Design the lid of a hobby servo, which also mounts it. From the middle of the servo's underside, z up: the lid sits on a 39 x 20 mm body at z 21.8, held by four 2 mm screws at x ±17.3, y ±7.7 whose tips reach z 29.2. A lip on the body, 36.1 x 17.1 mm and cut back to 2.3 mm from the screws' axes, rises inside the lid to z 22.8 and locates it. It rests on a tray at z 31.8, opening 40 x 21 mm, with grommets for 5 mm holes on 47 x 9.5 mm. Inside, 1.5 mm gear pins end at x -9, z 35.2 and x -1, z 37.1, above gears that reach z 33.7. A 6 x 9 x 4 mm bronze bush guides the output shaft out at x 9.5, from z 35, and takes 80 N sideways. The shaft's 16.7 mm wheel carries a tab, 2.4 mm wide and 7 long, from z 30.5 to 33.1, which must stop 90 degrees either side of +x against 0.29 N m. A 9.8 x 15 mm label must show above the tray. Glow fuel, 60 C; 200,000 yearly.

The lid holds the top ends of the gear train, so it wants stiffness and fuel resistance: glass-filled nylon, moulded, with 1.2 mm walls and a 1.4 mm roof. The lugs are 2.2 mm thick, and their holes open to the ends through 3.6 mm slots.

The roof is low at the lugs, z 34, but the first pin ends above that, so a 33 degree ramp climbs over it to the tower at z 40. The ramp is also the label's seat.

The bush sits in a 9.12 mm bore with six ribs that crush by 0.05 mm a side, which grips it without a tight tolerance on the bore. The roof above has only a 6.4 mm hole, so the bush cannot climb out. Two stops, 1.4 mm thick with a brace behind each, hang from the roof 1.2 mm past the output axis, where the tab's flank meets them at 90 degrees. The mould parts along a line that steps from the seam up to the lugs' undersides, so no slides are needed.

CAD program (CadQuery, mm):

```python
"""Upper case."""

import math
import cadquery as cq

LENGTH, WIDTH, HEIGHT, CORNER = 39, 20, 40, 2
DRAFT, EDGE = 0.5, 0.5
WALL, LEAD_IN, BREAK = 1.2, 0.3, 0.2
PLAY = 0.1
SNUG = 0.06
BASE_SEAM = 2
TOP_SEAM = 21.8
SHUT_X, SHUT_SLANT, SHUT_STEP = 17.3, 6, 0.2  # the mould line that runs down from each lug
LUG_SPAN, LUG_TOP, LUG_T = 52, 34, 2.2
MOUNT_X, MOUNT_Y, MOUNT_D, MOUNT_SLOT = 47, 9.5, 5, 3.6  # standard-size servo tray, for rubber grommets
RAMP_TOP, RAMP_ANGLE = -3.8, 33
PANEL_FROM, PANEL_INSET, PANEL_H, PANEL_STEP, PANEL_CORNER = -14.6, 0.6, 0.45, 0.2, 0.9  # raised over ramp and tower
BLEND, RAMP_BLEND, PANEL_EDGE = 0.9, 1.5, 0.15  # where the tower meets the lug, at both ends of the ramp, and round the panel
PLATE_L = 9.8
PLATE_W = 15
PLATE_CORNER = 0.3
PLATE_SEAT = 0.1
PLATE_GAP = 0.2
COLLAR_D, COLLAR_H = 8.6, 0.5
SCREW_X, SCREW_Y, POST_R = 17.3, 7.7, 2.1
SCREW_CLEAR = 2.2
SCREW_PILOT = 1.7
ROOF = 1.4
RAMP_WALL = 1
RIB = 0.9
OUTPUT_X = 9.5
STAGES = [(0.4, 10, 30), (0.5, 10, 32)]  # module, pinion and wheel of the two slow stages
PIN_D, PIN_BOSS_D, PIN_END_PLAY = 1.5, 3.6, 0.2  # each pin is shut in between two blind seats
PIN_SOCKET = PIN_D
CENTRE_PIN_Z, CENTRE_PIN_L, OUTER_PIN_Z, OUTER_PIN_L = 21.1, 16, 25.2, 10
OUTER_BOSS_D, OUTER_BOSS_FLARE = 2.7, 12  # slim at its mouth, to clear the third gear
HUB_TOP, FLOAT, PASSING = 22.4, 0.1, 0.4  # the centre pin's hub, the gap at each end of a gear, the gap between wheels
WHEEL_1, GEAR_1_H = 1, 3.3
GEAR_2_H = 9.8
GEAR_3_H = 7.8
WHEEL_4 = 4.6
TAB_W = 2.4
STOP_Y = 4.3
STOP_T = 1.4
STOP_BRACE = 3.6
BUSH_BORE, BUSH_D, BUSH_L, BUSH_Z = 6, 9, 4, 35  # ISO 2795 bush
BUSH_RIBS, BUSH_CRUSH, CRUSH_R = 6, 0.1, 0.3  # crush ribs grip the bush, which is also shut in between lid and shaft
SLOPE, RAMP_SLOPE = math.tan(math.radians(DRAFT)), math.tan(math.radians(RAMP_ANGLE))
LUG_UNDER = LUG_TOP - LUG_T
RAMP_FOOT = RAMP_TOP - (HEIGHT - LUG_TOP) / RAMP_SLOPE
SPACING = [module * (pinion + wheel) / 2 for module, pinion, wheel in STAGES]
CENTRE_X = OUTPUT_X - SPACING[1]
MOTOR_X = CENTRE_X - SPACING[0]
GEAR_1_Z = HUB_TOP + FLOAT
GEAR_2_Z = GEAR_1_Z + WHEEL_1 + PASSING
GEAR_3_Z = GEAR_1_Z + GEAR_1_H + FLOAT
WHEEL_4_Z = GEAR_3_Z
CORNERS = [(sx * SCREW_X, sy * SCREW_Y) for sx in (1, -1) for sy in (1, -1)]
RAMP = cq.Plane(origin=((RAMP_FOOT + RAMP_TOP) / 2, 0, (LUG_TOP + HEIGHT) / 2), xDir=(1, 0, RAMP_SLOPE), normal=(-RAMP_SLOPE, 0, 1))


def level(z, x=0):
    return cq.Workplane("XY", origin=(x, 0, z))


def lean(z):
    """How far the drafted case walls have leaned in at height z."""
    return (z - BASE_SEAM) * SLOPE


def ramp_x(z, above=0):
    """Where a face parallel to the ramp, so far above it, passes height z."""
    return RAMP_FOOT + (z - LUG_TOP) / RAMP_SLOPE - above / math.sin(math.radians(RAMP_ANGLE))


def rounded(length, width, radius):
    return cq.Sketch().rect(length, width).vertices().fillet(radius)


def cone(x, y, z, bottom, top, height):
    return cq.Solid.makeCone(bottom, top, height, cq.Vector(x, y, z))


def flared(z, height, *corners):
    """A prism that stands on the corners at height z and widens upward by the draft."""
    foot = cq.Wire.makePolygon([(x, y, z) for x, y in corners], close=True)
    head = foot.offset2D(height * SLOPE, "intersection")[0].translate(cq.Vector(0, 0, height))
    return cq.Solid.makeLoft([foot, head], True)


def side_view(*corners, blended=()):
    """A slab across the case with this outline from the side."""
    view = cq.Workplane("XZ").polyline([*corners, *blended]).close().extrude(WIDTH, both=True)
    for x, z in blended:
        view = view.edges(cq.selectors.NearestToPointSelector((x, 0, z))).fillet(RAMP_BLEND)
    return view


def room_outline(z):
    """The inside of the case at height z, round the four screw posts."""
    wall, post = WALL + lean(z), POST_R + lean(z)
    x, y = LENGTH / 2 - wall, WIDTH / 2 - wall
    px, py = SCREW_X - post, SCREW_Y - post
    corners = [(x, -py), (x, py), (px, py), (px, y), (-px, y), (-px, py),
               (-x, py), (-x, -py), (-px, -py), (-px, -y), (px, -y), (px, -py)]
    room = cq.Wire.makePolygon([(cx, cy, z) for cx, cy in corners], close=True)
    room = room.fillet2D(post, [v for v in room.Vertices() if abs(v.X) < x - 0.01 and abs(v.Y) < y - 0.01])
    return room.fillet2D(0.4, [v for v in room.Vertices() if abs(v.X) > x - 0.01 or abs(v.Y) > y - 0.01])


def tower_outline(z, inset=0, start=-SHUT_X):
    """The gear tower in plan: as wide as the case, half round about the output."""
    radius = WIDTH / 2 - lean(z) - inset
    return (
        level(z)
        .moveTo(OUTPUT_X, radius)
        .lineTo(start + PANEL_CORNER, radius)
        .tangentArcPoint((start, radius - PANEL_CORNER), relative=False)
        .lineTo(start, PANEL_CORNER - radius)
        .tangentArcPoint((start + PANEL_CORNER, -radius), relative=False)
        .lineTo(OUTPUT_X, -radius)
        .threePointArc((OUTPUT_X + radius, 0), (OUTPUT_X, radius))
        .close()
    )


def flank_outline():
    """The upper case from the side, less its end walls."""
    foot = SHUT_X - (LUG_UNDER - TOP_SEAM) * math.tan(math.radians(SHUT_SLANT))
    half = [(foot, TOP_SEAM), (SHUT_X, LUG_UNDER), (LUG_SPAN, LUG_UNDER), (LUG_SPAN, HEIGHT)]
    return side_view(*half, *[(-x, z) for x, z in reversed(half)])


def tower():
    """Ramp and tower up to their shoulder."""
    top = HEIGHT - PANEL_STEP
    return (
        tower_outline(LUG_UNDER, start=-LENGTH / 2)
        .extrude(top - LUG_UNDER, taper=DRAFT)
        .intersect(side_view((ramp_x(LUG_UNDER), LUG_UNDER), (LENGTH, LUG_UNDER), (LENGTH, top), blended=[(ramp_x(top), top)]))
        .faces(">Z").edges("not |Y").fillet(EDGE)
    )


def tower_blend():
    """The fillet at the tower's foot; it runs out into the side walls."""
    radius = WIDTH / 2 - lean(LUG_TOP + BLEND) - 0.01
    middle = BLEND * (1 - math.sqrt(0.5))
    bounds = (
        level(LUG_UNDER, OUTPUT_X + LENGTH / 2)
        .rect(LENGTH, WIDTH - 2 * lean(LUG_UNDER) - 0.04)
        .extrude(HEIGHT - LUG_UNDER, taper=DRAFT)
    )
    return (
        cq.Workplane("XZ", origin=(OUTPUT_X, 0, LUG_TOP))
        .moveTo(radius - WALL, -EDGE)
        .lineTo(radius + 2 * BLEND, -EDGE)
        .lineTo(radius + BLEND, -0.01)
        .threePointArc((radius + middle, middle - 0.01), (radius, BLEND - 0.01))
        .lineTo(radius - WALL, BLEND - 0.01)
        .close()
        .revolve(360, (0, 0), (0, 1))
        .intersect(bounds)
    )


def top_panel():
    """The low panel that frames the nameplate and runs on over the tower."""
    foot = LUG_TOP + PANEL_H
    return (
        tower_outline(LUG_TOP - WALL, PANEL_INSET, PANEL_FROM)
        .extrude(HEIGHT - LUG_UNDER, taper=DRAFT)
        .intersect(side_view((-LENGTH, foot), (-LENGTH, TOP_SEAM), (LENGTH, TOP_SEAM), (LENGTH, HEIGHT),
                             blended=[(ramp_x(z, PANEL_H), z) for z in (HEIGHT, foot)]))
        .faces(">Z").edges("not |Y").fillet(PANEL_EDGE)
    )


def gear_room():
    """The hollow of the upper case, with its pin bosses, bearing boss and stops."""
    low, high, under = LUG_TOP - ROOF, HEIGHT - ROOF, PLATE_SEAT - RAMP_WALL
    stop_z = WHEEL_4_Z + WHEEL_4 + PASSING
    room = (
        tower_outline(TOP_SEAM, WALL)
        .extrude(high - TOP_SEAM, taper=DRAFT)
        .intersect(side_view((ramp_x(low, under), low), (LENGTH, low), (LENGTH, high), (ramp_x(high, under), high)))
        .union(cq.Workplane(obj=cq.Solid.makeLoft([room_outline(TOP_SEAM), room_outline(low)], True)))
    )
    for x, d, z, flare in ((MOTOR_X, OUTER_BOSS_D, GEAR_2_Z + GEAR_2_H + FLOAT, OUTER_BOSS_FLARE), (CENTRE_X, PIN_BOSS_D, GEAR_3_Z + GEAR_3_H + FLOAT, DRAFT),
                           (OUTPUT_X, BUSH_D + 2 * (WALL + SNUG), BUSH_Z, DRAFT)):
        room = room.cut(cone(x, 0, z, d / 2, d / 2 + (HEIGHT - z) * math.tan(math.radians(flare)), HEIGHT - z))
    # ribs steady the centre pin's boss
    left, right, end = CENTRE_X - RIB / 2, CENTRE_X + RIB / 2, OUTPUT_X - BUSH_D / 2
    room = room.cut(flared(BUSH_Z + LEAD_IN, HEIGHT - BUSH_Z,
                           (left, -WIDTH / 2), (right, -WIDTH / 2), (right, -RIB / 2), (end, -RIB / 2),
                           (end, RIB / 2), (right, RIB / 2), (right, WIDTH / 2), (left, WIDTH / 2)))
    # the two end stops, each with a brace behind it
    x = OUTPUT_X - TAB_W / 2 - 0.02
    stop = flared(stop_z, HEIGHT - stop_z,
                  (x, STOP_Y), (x, STOP_Y + WIDTH / 2), (x - STOP_T, STOP_Y + WIDTH / 2),
                  (x - STOP_T, STOP_Y + RIB), (x - STOP_BRACE, STOP_Y + RIB), (x - STOP_BRACE, STOP_Y))
    return room.cut(stop).cut(stop.mirror("XZ"))


# side walls and lugs
case = (
    level(TOP_SEAM)
    .placeSketch(rounded(LUG_SPAN + 2 * (LUG_TOP - TOP_SEAM) * SLOPE, WIDTH - 2 * lean(TOP_SEAM), CORNER))
    .extrude(LUG_TOP - TOP_SEAM, taper=DRAFT)
    .faces(">Z").edges().fillet(EDGE)
    .intersect(flank_outline())
)
# end walls, drafted the other way since they lie under the lugs
case = case.union(
    level(TOP_SEAM)
    .placeSketch(rounded(LENGTH - 2 * lean(TOP_SEAM), WIDTH - 2 * (lean(TOP_SEAM) + SHUT_STEP), CORNER))
    .extrude(LUG_UNDER - TOP_SEAM, taper=-DRAFT)
)
case = case.union(tower()).union(tower_blend()).union(top_panel())
case = case.union(cq.Workplane(obj=cone(OUTPUT_X, 0, HEIGHT, COLLAR_D / 2, COLLAR_D / 2 - LEAD_IN, COLLAR_H)))
# recess for the nameplate
plate = cq.Face.makeFromWires(
    cq.Workplane(RAMP).workplane(offset=PLATE_SEAT).rect(PLATE_L + 2 * PLATE_GAP, PLATE_W + 2 * PLATE_GAP).val()
)
plate = plate.fillet2D(PLATE_CORNER, plate.Vertices())
case = case.cut(cq.Solid.extrudeLinear(plate, cq.Vector(0, 0, LUG_T)))
# mounting holes, open to the ends
case = case.cut(level(LUG_UNDER).rarray(MOUNT_X, MOUNT_Y, 2, 2).circle(MOUNT_D / 2).extrude(LUG_T))
case = case.cut(level(LUG_UNDER).rarray(MOUNT_X + MOUNT_D, MOUNT_Y, 2, 2).rect(MOUNT_D, MOUNT_SLOT).extrude(LUG_T))
case = case.cut(gear_room())
# bush seat, shaft opening, pin sockets and screw pilots
crush_ribs = (
    level(BUSH_Z, OUTPUT_X)
    .polarArray((BUSH_D - BUSH_CRUSH) / 2 + CRUSH_R, 0, 360, BUSH_RIBS)
    .circle(CRUSH_R)
    .extrude(BUSH_L)
)
case = case.cut(level(BUSH_Z, OUTPUT_X).circle(BUSH_D / 2 + SNUG).extrude(BUSH_L).cut(crush_ribs))
case = case.cut(cone(OUTPUT_X, 0, BUSH_Z, BUSH_D / 2 + LEAD_IN, BUSH_D / 2 - BREAK, 1))
case = case.cut(level(BUSH_Z, OUTPUT_X).circle(BUSH_BORE / 2 + BREAK).extrude(HEIGHT))
for x, mouth, end in ((MOTOR_X, GEAR_2_Z + GEAR_2_H, OUTER_PIN_Z + OUTER_PIN_L), (CENTRE_X, GEAR_3_Z + GEAR_3_H, CENTRE_PIN_Z + CENTRE_PIN_L)):
    seat = cq.Workplane(cq.Plane(origin=(x, 0, mouth + FLOAT), xDir=(1, 0, 0), normal=(0, 0, -1)))
    case = (
        case.copyWorkplane(seat)
        .pushPoints([(0, 0)])
        .cskHole(PIN_SOCKET, PIN_D + 2 * BREAK, 60, end + PIN_END_PLAY - mouth - FLOAT)
    )
# drafted holes with a lead-in, in which the screws form their thread
depth = LUG_TOP - ROOF - TOP_SEAM
for x, y in CORNERS:
    case = case.cut(cone(x, y, TOP_SEAM, SCREW_PILOT / 2, SCREW_PILOT / 2 - depth * SLOPE, depth))
    case = case.cut(cone(x, y, TOP_SEAM, SCREW_CLEAR / 2, SCREW_PILOT / 2 - PLAY, 2 * LEAD_IN))

result = case
```
